Cover for the belt drive on the side of a robot's wrist.

- Datum: the wrist's bending axis and the cheek's machined face; x forward, z up, depth outward.
- The face runs from x = −313 to 70 and z = −66 to 66, with 40 mm corners behind and a round front.
- M6 threads, 10.5 mm deep, at (59, 0), (36, ±43), (−20, ±55), (−92, ±55), (−164, ±55), (−236, ±55) and (−299, ±33).
- A gasket, 0.8 mm when clamped, lies between.
- Belts and idlers stand out 23 mm, 65 mm washers at (0, 0) and (−264, 0) 24.5 mm, and a fixed 30 mm hub at (−196, 17) 27 mm. Screw heads at (0, 0) and (−264, 0) stand out 27.3 mm.
- An opening at (−66, 0) takes a bought sealing cap, 40 × 7 mm.
- The wrist enters machine doors whose edge may be 58 mm from the cheek's face. Nothing should catch there.
- IP65, coolant, knocks. 600 a year.

The cover has to be a stiff, tight lid 383 mm long that survives knocks against a door frame. Folded sheet would need welded round ends, and a die-casting tool is too dear for 600. I sand cast it in A356 and mill the joint face.

It stands 34 mm off the cheek, gasket included, well inside the 58 mm. The floor is 5 mm thick. The rim is about 6 mm, with draft inside and out. The outer edge is rounded by 7 mm so that it slides off an obstacle.

Belts and idlers clear the floor by 6 mm, the washers by 4.5 mm and the fixed hub by 2 mm. Over the two shaft ends the floor is milled 1.5 mm deeper, which leaves over 3 mm above the screw heads.

Each of the 13 screws has a boss that grows out of the rim. Counterbores 13 mm deep hide the heads and let an M6 × 30 reach 9 mm into the cheek. A thicker boss surrounds the cap's 40 mm seat. It stands 3 mm in from the floor, so the belts clear it by 3 mm.

The part in build123d (millimetres):

```python
"""Cheek cover. The wrist's bending axis is the y axis; the cheek's face lies at y = -92, and outward is -y."""

import math
from functools import cache
from typing import NamedTuple
from build123d import *

STOCK = 4  # machining stock on castings
GASKET_GAP = 0.8
LEAD = 1  # lead-in chamfer of seats and spigots
PITCH = {3: 0.5, 4: 0.7, 5: 0.8, 6: 1, 8: 1.25, 10: 1.5, 12: 1.75, 16: 1.5, 20: 2.5}  # M16 is a fine thread
CLEAR = {3: 3.4, 4: 4.5, 5: 5.5, 6: 6.6, 8: 9, 10: 11, 12: 13.5, 20: 22}
CROSS_X = -264
CHEEK_X, CHEEK_HALF, CHEEK_CORNER, CHEEK_Y, COVER_Y, COVER_WALL = (-313, 70), 66, 40, -92, -126, 5
COVER_SCREWS = ((59, 0), *((x, side * z) for x, z in ((36, 43), (-20, 55), (-92, 55), (-164, 55), (-236, 55), (-299, 33)) for side in (1, -1)))
COVER_PLUG_X = -66
X = (1, 0, 0)
Y = (0, 1, 0)
Z = (0, 0, 1)
NY = (0, -1, 0)


def polar(r, angle):
    return r * math.cos(math.radians(angle)), r * math.sin(math.radians(angle))


def facing(way, at=(0, 0, 0)):
    """The plane through a point that faces that way."""
    return Plane(at, x_dir=Y if abs(way[0]) > 0.99 else X if abs(way[0]) < 1e-9 else Vector(way).cross(Vector(Z if abs(way[2]) < 1e-9 else Y)), z_dir=way)


def on_y(y, points, x=0, z=0):
    return [(x + u, y, z + v) for u, v in points]


def outline(points, plane=Plane.XY):
    """A sketch through corners (u, v) or (u, v, radius)."""
    turn = sum(a[0] * b[1] - a[1] * b[0] for a, b in zip(points, [*points[1:], points[0]]))
    with BuildSketch(plane) as sketch:
        Polygon(*[p[:2] for p in (points if turn > 0 else points[::-1])], align=None)
        for p in points:
            if len(p) > 2:
                fillet(sketch.vertices().sort_by_distance((p[0], p[1], 0))[0], p[2])
    return sketch.sketch


def spin(profile, way=Z, at=(0, 0, 0), mode=Mode.ADD):
    """Revolves corners (radius, height) about an axis."""
    plane = facing(way, at)
    seam = plane.x_dir.rotate(Axis((0, 0, 0), way), 37)
    return revolve(outline(profile, Plane(at, x_dir=seam, z_dir=seam.cross(plane.z_dir))), Axis(at, way), mode=mode)


def rectangle(u0, u1, v0, v1, radius=0):
    return [(u, v, radius) if radius else (u, v) for u, v in ((u0, v0), (u1, v0), (u1, v1), (u0, v1))]


def turned_by(points, angle, u=0, v=0):
    c, s = polar(1, angle)
    return [(u + p[0] * c - p[1] * s, v + p[0] * s + p[1] * c, *p[2:]) for p in points]


def frustum(root, tip, start, end, way, mode=Mode.ADD):
    """A drafted boss between two outlines."""
    planes = [{X: Plane.YZ.offset(h), Y: Plane.XZ.offset(-h), Z: Plane.XY.offset(h)}[way] for h in (start, end)]
    return loft([outline(root, planes[0]), outline(tip, planes[1])], ruled=True, mode=mode)


class Cut(NamedTuple):
    """One operation. at: points on the finished face; way: toward the tool; over: metal that stands above that face.
    face, bore, seat (a fit) and spigot clear the ring between inner and d; slot, keyway and notch run between two points."""
    name: str
    kind: str
    way: tuple
    at: list
    d: float
    depth: float = 0
    inner: float = 0
    over: float = 0


def cut_profile(cut):
    r, ri, top, low = cut.d / 2, cut.inner / 2, cut.over, -cut.depth
    if cut.kind == "tap":
        core, floor = (cut.d - PITCH[cut.d]) / 2, low - 3 * PITCH[cut.d]
        return [(0, top), (r, top), (r, low), (core, low), (core, floor), (0, floor - core * 0.364)]
    if cut.kind in ("drill", "ream"):
        return [(0, top), (r, top), (r, low), (0, low - r * 0.364)]
    if cut.kind == "seat":
        return [(ri, top + 0.5), (r + LEAD, top + 0.5), (r + LEAD, 0), (r, -LEAD), (r, low), (ri, low)]
    if cut.kind == "spigot":
        return [(ri - LEAD, top + 0.5), (r, top + 0.5), (r, low), (ri, low), (ri, -LEAD), (ri - LEAD, 0)]
    return [(ri, top), (r, top), (r, low), (ri, low)]


def machine(cuts):
    """Takes the listed features out of the piece that is being built."""
    for cut in cuts:
        if cut.kind in ("slot", "keyway"):
            tools = []
            for a, b in zip(cut.at[::2], cut.at[1::2]):
                a, b = Vector(a), Vector(b)
                with BuildSketch(Plane((a + b) / 2 + Vector(cut.way) * cut.over, x_dir=b - a, z_dir=cut.way)) as slot:
                    SlotCenterToCenter((b - a).length, cut.d)
                tools.append(extrude(slot.sketch, -cut.depth - cut.over, mode=Mode.PRIVATE))
        elif cut.kind == "notch":
            a, b = (Vector(at) for at in cut.at)
            vee = outline([(-cut.d, cut.d / 2), (0, -cut.d / 2), (cut.d, cut.d / 2)], Plane(a, x_dir=Vector(cut.way).cross(b - a), z_dir=b - a))
            tools = [extrude(vee, (b - a).length, dir=b - a, mode=Mode.PRIVATE)]
        else:
            tool = spin(cut_profile(cut), cut.way, mode=Mode.PRIVATE)
            tools = [Pos(*p) * tool for p in cut.at]
        add([s for t in tools for s in t.solids()], mode=Mode.SUBTRACT)


def cheek_outline(inset=0):
    rear, front = CHEEK_X
    return [(rear + inset, -CHEEK_HALF + inset, CHEEK_CORNER - inset), (front - inset, -CHEEK_HALF + inset, CHEEK_HALF - inset - 2), (front - inset, CHEEK_HALF - inset, CHEEK_HALF - inset - 2), (rear + inset, CHEEK_HALF - inset, CHEEK_CORNER - inset)]


COVER_SEAT_Y = COVER_Y + 13
COVER_CUTS = [
    Cut("Joint face", "slot", Y, on_y(CHEEK_Y - GASKET_GAP, [(CHEEK_X[0] + 45, 0), (CHEEK_X[1] - 66, 0)]), 170, 0, 0, STOCK + 2),
    Cut("Screw holes", "drill", Y, on_y(CHEEK_Y - GASKET_GAP, COVER_SCREWS), CLEAR[6], 24),
    Cut("Counterbores", "sink", NY, on_y(COVER_Y, COVER_SCREWS), 13, COVER_SEAT_Y - COVER_Y, 0, 1),
    Cut("Room for screw heads", "face", Y, on_y(COVER_Y + COVER_WALL - 1.5, [(0, 0), (CROSS_X, 0)]), 30, 0, 0, 2.5),
    Cut("Plug seat", "seat", NY, [(COVER_PLUG_X, COVER_Y, 0)], 40, 9)]


@cache
def cover_form():
    with BuildPart() as form:
        frustum(cheek_outline(0), cheek_outline(1.5), CHEEK_Y + STOCK, COVER_Y, Y)
        fillet(form.faces().sort_by(Axis.Y)[0].edges(), 7)
    return form.part


@cache
def cover_rooms():
    with BuildPart() as room:
        frustum(cheek_outline(6), cheek_outline(8), CHEEK_Y + STOCK + 2, COVER_Y + COVER_WALL, Y)
        for x, z in COVER_SCREWS:
            outward = math.degrees(math.atan2(z - math.copysign(CHEEK_HALF - CHEEK_CORNER, z) * (x < 0), x - min(max(x, CHEEK_X[0] + CHEEK_CORNER), 0)))
            frustum(*(turned_by(rectangle(-r, 20, -r, r, r - 1), outward, x, z) for r in (11, 9.4)), COVER_Y, CHEEK_Y + 10, Y, Mode.SUBTRACT)
        spin([(0, COVER_Y), (27, COVER_Y), (25, COVER_Y + 8), (0, COVER_Y + 8)], Y, (COVER_PLUG_X, 0, 0), Mode.SUBTRACT)
    return (room.part,)


form = cover_form()
rooms = cover_rooms()
cuts = COVER_CUTS

with BuildPart() as piece:
    add(form)
    for room in rooms:
        add(room, mode=Mode.SUBTRACT)
    machine(cuts)

result = piece.part
```
